A small cleanroom rotary table needs a fixed collar that holds down its main bearings, two stacked 18 mm outer rings standing 6.0 mm above the body's top face. Measured from that face, the turning table's underside is at 8.7 mm and its 15.8 mm neck reaches down inside the collar to 6.4 mm; four M1.6 × 8 screws with 3 mm heads enter the body on radius 11.35 at 45, 135, 230 and 310°, and the machine's 27.5 mm bore fits round the outside. The collar takes 41 N of lift and 0.84 N·m of tilting, must hinder particles from leaving round the neck, and carries the reference for the table's angle scale; 1,500 are needed yearly.

Holding two rings down while staying round and true points to a turned part. Seat, lip, foot and outside are cut from 6061-T6 bar in one chucking, then anodised.

The lip is 5.8 mm above the foot. With the rings standing 6.0 mm out of the body, the foot hangs 0.2 mm clear, and the screws clamp the rings instead of the body. The bearings themselves centre the collar, so it has no spigot.

Above the rings the bore narrows to 16.4 mm, which leaves a 0.3 mm gap round the neck; the top ends 0.4 mm under the table. The 3.2 mm counterbores leave 0.75 mm to the bearing seat and 0.8 mm to the outside. The uneven screw angles allow only one position, so one of the two index lines, cut 0.2 mm deep and 90° apart, always faces front.

The model, in FreeCAD:

```python
"""Bearing housing. Its foot lies on z = 0. Its lip clamps the outer rings on their seat in the body, and closes round the table's neck."""

import math
import FreeCAD as App
import Part
from FreeCAD import Vector

BREAK = 0.2  # chamfer at the mouths of holes and on small edges
LEAD_IN = 0.3  # chamfer where a fit begins
BODY_H = 16
MAIN_BEARING, MAIN_Z = (12, 18, 4), 14  # a pair of 6701, the largest that leaves the housing screws a wall; it sits in the body and centres the housing
MAIN_TOP = MAIN_Z + 2 * MAIN_BEARING[2]
OUTER_SHOULDER_D = 16.4
HOUSING_D, HOUSING_H, HOUSING_EDGE = 27.5, 8.1, 0.3
HOUSING_GAP = 0.2  # its foot stays off the body, so that the screws clamp even the narrowest outer rings
HOUSING_Z = BODY_H + HOUSING_GAP
INDEX_ANGLES = (-90, 0)
SCREW_HOLE_D = 1.8
SCREW_BORE_D = 3.2
HOUSING_SCREW_R, HOUSING_SCREW_ANGLES = 11.35, (45, 135, 230, 310)  # it fits only with its index line in front
HOUSING_SCREW_Z = 21.2
MARK_DEPTH = 0.2
MARK_ANGLE = 60


def around(radius, angle):
    return radius * math.cos(math.radians(angle)), radius * math.sin(math.radians(angle))


def turned(*profile):
    """A solid of revolution about Z from (diameter, z) corners."""
    points = [Vector(d / 2, 0, z) for d, z in profile]
    face = Part.Face(Part.makePolygon(points + points[:1]))
    return face.revolve(Vector(0, 0, 0), Vector(0, 0, 1), 360)


def mark(radius, length):
    """The vee of an engraved line on a round face, on +X, from z = 0 up."""
    half = 2 * MARK_DEPTH * math.tan(math.radians(MARK_ANGLE / 2))
    points = [Vector(radius - MARK_DEPTH, 0, 0), Vector(radius + MARK_DEPTH, -half, 0), Vector(radius + MARK_DEPTH, half, 0)]
    return Part.Face(Part.makePolygon(points + points[:1])).extrude(Vector(0, 0, length))


HOUSING_SCREWS = [around(HOUSING_SCREW_R, a) for a in HOUSING_SCREW_ANGLES]

seat, lip = MAIN_BEARING[1], MAIN_TOP - HOUSING_Z
housing = turned((seat + 2 * LEAD_IN, 0), (HOUSING_D - BREAK, 0), (HOUSING_D, BREAK / 2), (HOUSING_D, HOUSING_H - HOUSING_EDGE),
                 (HOUSING_D - 2 * HOUSING_EDGE, HOUSING_H), (OUTER_SHOULDER_D + 2 * BREAK, HOUSING_H),
                 (OUTER_SHOULDER_D, HOUSING_H - BREAK), (OUTER_SHOULDER_D, lip), (seat, lip), (seat, LEAD_IN))

bore_z = HOUSING_SCREW_Z - HOUSING_Z
for x, y in HOUSING_SCREWS:
    housing = housing.cut(Part.makeCylinder(SCREW_HOLE_D / 2, HOUSING_H + 2, Vector(x, y, -1)))
    housing = housing.cut(Part.makeCylinder(SCREW_BORE_D / 2, HOUSING_H - bore_z + 1, Vector(x, y, bore_z)))

for angle in INDEX_ANGLES:
    housing = housing.cut(mark(HOUSING_D / 2, HOUSING_H).rotated(Vector(0, 0, 0), Vector(0, 0, 1), angle))

result = housing
Part.show(result)
```
